We need the rear cap of a 40 mm robot joint, over its drive board. Sizes in mm, heights forward from the cap's rear face.

It closes on a housing shoulder at 21.5, over a 37.4 spigot 2.5 long with a 1.5 dowel at 170 degrees on a 36.8 circle. Three M2 pan-head screws on 25, at 66, 186 and 306 degrees, pull it forward with 250 N each. It holds a 12 x 3.5 bearing from -1.7 to 1.8, round an 8 sleeve. The 36.5 board starts at 3; its transistors, near angle 0, reach 2 and need cooling. Sockets, reaching -1.25 (radius, angle, row angle): 6 x 3.15 at 14.5, 161, 156; 5 x 2.9 at 15.5, 207, 300; 4 x 2.9 at 14.3, 244, 335. Lamps at 9.2, 317 and 10, 215. Hands push 250 N sideways at 3, or from behind. 2,000 a year.

The cap has to centre a bearing on the housing, cool the transistors and stand a push. It is a cup turned from 6061-T6 bar, with the register and the bearing's seat cut in one chucking; floor, windows and holes are milled, and it is anodised.

The wall is 1 mm. A 250 N side push 18.5 mm from the seam bends it with 4.6 N m, about 4 MPa in a 40 by 38 mm tube. The lip is thicker, 1.3 mm, and a groove in it takes the dowel.

The floor is 1.4 mm, which leaves 0.6 mm over the transistors for a heat pad. Three 5 mm posts thicken it to 2.4 mm at the screws, whose heads are sunk 0.8 mm, and stay 0.6 mm off the board. A 16 mm boss behind the floor gives the bearing its depth, and an 11 mm hole leaves a lip behind its outer ring. Each window leaves about 1 mm round its socket. The push from behind on this pierced floor needs a test.

The model, in FreeCAD:

```python
"""Rear cover, z = 0 at its rear face. REAR_Z, SEAM_Z and TUBE_BEARING_Z count from the end of the boss, 2.5 behind that face."""

import math
import FreeCAD as App
import Part
from FreeCAD import Vector

REAR_Z = 2.5  # rear face
SEAM_Z = 24.0  # cover to housing
BODY_D = 40.0  # h7
EDGE, FINE_EDGE = 0.2, 0.1  # broken edges
LEAD_IN = 0.3  # chamfer on the boss, the bearing's seat and the lip
BOND = 0.04  # play of the dowel where it is bonded into the housing, off its diameter; its groove here has twice that, and no glue
BEARING_BOND = 0.02  # play of a bonded outer ring; a press fit in aluminium would let go when warm
M2_CLEAR = 2.2
TUBE_BEARING = (8.0, 12.0, 3.5)  # MR128
TUBE_BEARING_Z = 0.8
COVER_SPIGOT_D = 37.4
KEY_CIRCLE, KEY_ANGLE = 36.8, 170  # a dowel, part in the spigot and part in the cover, clocks the cover
KEY_D = 1.5
POST_CIRCLE, POST_ANGLES = 25.0, [66, 186, 306]
COVER_L = SEAM_Z - REAR_Z
COVER_CHAMFER = 0.5
COVER_BORE_D, COVER_LIP_L, COVER_RAMP_L = 38.0, 3.0, 0.6
KEYWAY_D = KEY_D + 2 * BOND
BOSS_D, BOSS_HOLE_D = 16.0, 11.0
FLOOR_T, FLOOR_D = 1.4, 36.2
POST_D, POST_TOP = 5.0, 2.4
COVER_SEAT_D, COVER_SEAT_DEPTH = 3.8, 0.8
LAMP_HOLE_D = 2.0
LAMPS = [(9.2, 317), (10.0, 215)]  # radius, angle
SOCKETS = {2: (14.3, 244, 335), 3: (15.5, 207, 300), 4: (14.5, 161, 156)}
SOCKET_PITCH = 1.0
WINDOW_W, WINDOW_MORE, WINDOW_CORNER = 5.2, 4.0, 1.5  # a window is so much longer than its pins' count
COVER = (
    [(BOSS_D, -REAR_Z, LEAD_IN), (BOSS_D, 0), (BODY_D, 0, COVER_CHAMFER), (BODY_D, COVER_L, FINE_EDGE)],
    [(BOSS_HOLE_D, -REAR_Z, COVER_CHAMFER), (BOSS_HOLE_D, TUBE_BEARING_Z - REAR_Z), (TUBE_BEARING[1] + BEARING_BOND, TUBE_BEARING_Z - REAR_Z),
     (TUBE_BEARING[1] + BEARING_BOND, FLOOR_T, LEAD_IN), (FLOOR_D, FLOOR_T), (FLOOR_D, POST_TOP), (COVER_BORE_D, POST_TOP),
     (COVER_BORE_D, COVER_L - COVER_LIP_L - COVER_RAMP_L), (COVER_SPIGOT_D, COVER_L - COVER_LIP_L), (COVER_SPIGOT_D, COVER_L, LEAD_IN)])


def polar(radius, angle):
    return radius * math.cos(math.radians(angle)), radius * math.sin(math.radians(angle))


def ring_of(circle, angles, z=0.0):
    """Places on a bolt circle."""
    return [Vector(*polar(circle / 2, a), z) for a in angles]


def chamfered(outside, inside):
    """The two sides of a turned section as plain (diameter, z) corners."""
    loop = outside + inside[::-1]

    def corners(k):
        d, z, *chamfer = loop[k]
        if not chamfer:
            return [(d, z)]
        ways = [Vector((loop[n][0] - d) / 2, loop[n][1] - z, 0).normalize() * chamfer[0] for n in (k - 1, (k + 1) % len(loop))]
        return [(d + 2 * way.x, z + way.y) for way in ways]

    return ([p for k in range(len(outside)) for p in corners(k)], [p for k in range(len(outside), len(loop)) for p in corners(k)][::-1])


def half_section(outside, inside):
    """The face that is revolved about z."""
    outer, inner = chamfered(outside, inside)
    points = [Vector(d / 2, 0, z) for d, z in outer + inner[::-1]]
    return Part.Face(Part.makePolygon(points + points[:1]))


def socket_place(pins):
    radius, angle, row = SOCKETS[pins]
    return App.Placement(Vector(*polar(radius, angle), 0), App.Rotation(Vector(0, 0, 1), row))


def window_outline(pins, grow=0.0, z=0.0):
    """A rounded rectangle about the origin, larger by grow on every side."""
    x = (pins * SOCKET_PITCH + WINDOW_MORE) / 2 - WINDOW_CORNER
    y = WINDOW_W / 2 - WINDOW_CORNER
    arcs = [Part.makeCircle(WINDOW_CORNER + grow, Vector(cx, cy, z), Vector(0, 0, 1), a, a + 90)
            for cx, cy, a in [(x, y, 0), (-x, y, 90), (-x, -y, 180), (x, -y, 270)]]
    edges = []
    for k, arc in enumerate(arcs):
        following = arcs[(k + 1) % 4]
        edges += [arc, Part.makeLine(arc.Vertexes[-1].Point, following.Vertexes[0].Point)]
    return Part.Wire(edges)


cover = half_section(*COVER).revolve(Vector(0, 0, 0), Vector(0, 0, 1), 360)
posts = [Part.makeCylinder(POST_D / 2, POST_TOP, p) for p in ring_of(POST_CIRCLE, POST_ANGLES)]
cover = cover.multiFuse(posts).removeSplitter()
for p in ring_of(POST_CIRCLE, POST_ANGLES):
    cover = cover.cut(Part.makeCylinder(M2_CLEAR / 2, POST_TOP, p))
    cover = cover.cut(Part.makeCylinder(COVER_SEAT_D / 2, COVER_SEAT_DEPTH, p))

for pins in SOCKETS:
    place = socket_place(pins).toMatrix()
    window = Part.Face(window_outline(pins)).extrude(Vector(0, 0, POST_TOP))
    cover = cover.cut(window.transformed(place))
    bevel = Part.makeLoft([window_outline(pins, EDGE), window_outline(pins, z=EDGE)], True, True)
    cover = cover.cut(bevel.transformed(place))  # the wires pass this edge

for lamp in LAMPS:
    cover = cover.cut(Part.makeCylinder(LAMP_HOLE_D / 2, FLOOR_T, Vector(*polar(*lamp), 0)))

for p in ring_of(KEY_CIRCLE, [KEY_ANGLE], COVER_L - COVER_LIP_L):
    cover = cover.cut(Part.makeCylinder(KEYWAY_D / 2, COVER_LIP_L, p))

result = cover.removeSplitter()
Part.show(result)
```
